Background: each pod of a vertical take-off drone has a 30 mm aluminium tube as its backbone, with a lift rotor at both ends. Two saddles hang the tube under the wing.
Requirements, measured from the tube's axis:
- The wing's foot is a flat face 28 mm above, 14 mm wide and 16 mm long.
- One M6 bolt comes down through the foot; its end lies 16 mm above the axis.
- The tube has a 4.1 mm cross hole, level with its axis, to fix the saddle's place and angle.
- Pod shells leave 27 mm to each side.
- Worst load, with one rotor at full thrust and the other stopped: 612 N pulling on the bolt, or 812 N pressing on the foot. It reverses and vibrates.
- The pod is removed for transport; the saddle stays on the tube.
- 240 a year.

The saddle stays on the tube for good, so it can be a closed ring bonded on, with no split or clamp screws to loosen. The ring is 37 mm outside and 20 mm long, with a wall of nearly 3.5 mm. The load acts across the tube, so it bears on the bore's projected area, 30 mm by 20 mm or 600 mm²: 812 N is only about 1.4 MPa in the glue.

A neck as wide as the wing's foot, 14 mm, rises to the seat, with 4 mm fillets where it meets the ring. Its M6 thread runs through to the bore: the bolt engages 12 mm and stops 1 mm short of the tube.

A 4.1 mm cross hole takes a dowel that lines up with the tube's hole, so the seat faces straight up while the glue cures.

Milled 6061 aluminium holds a reusable thread under reversing load. The ring and neck are one profile, cut from a block; bolt and dowel holes follow in a jig, then anodising.

The model, in build123d:

```python
"""Pod saddle."""

from build123d import *

HARD_T = 14
FOOT_Z = 70
BEAM_Z = 42
BEAM_TUBE = (30, 2)
SADDLE_R = 18.5
DOWEL_HOLE = 4.1


def rod(start, end, d):
    start, end = Vector(start), Vector(end)
    return Solid.make_cylinder(d / 2, (end - start).length, Plane(start, z_dir=end - start))


ON_BASE = (Align.CENTER, Align.CENTER, Align.MIN)

top = FOOT_Z - BEAM_Z
with BuildPart() as saddle:
    with BuildSketch(Plane.YZ):
        Circle(SADDLE_R)
        Rectangle(HARD_T, top, align=(Align.CENTER, Align.MIN))
        fillet([v for v in vertices() if 10 < v.Y < top - 1], 4)
        Circle(BEAM_TUBE[0] / 2 + 0.05, mode=Mode.SUBTRACT)
    extrude(amount=10, both=True)
    Cylinder(3, 40, align=ON_BASE, mode=Mode.SUBTRACT)
    add(rod((0, -25, 0), (0, 25, 0), DOWEL_HOLE), mode=Mode.SUBTRACT)

result = saddle.part
```
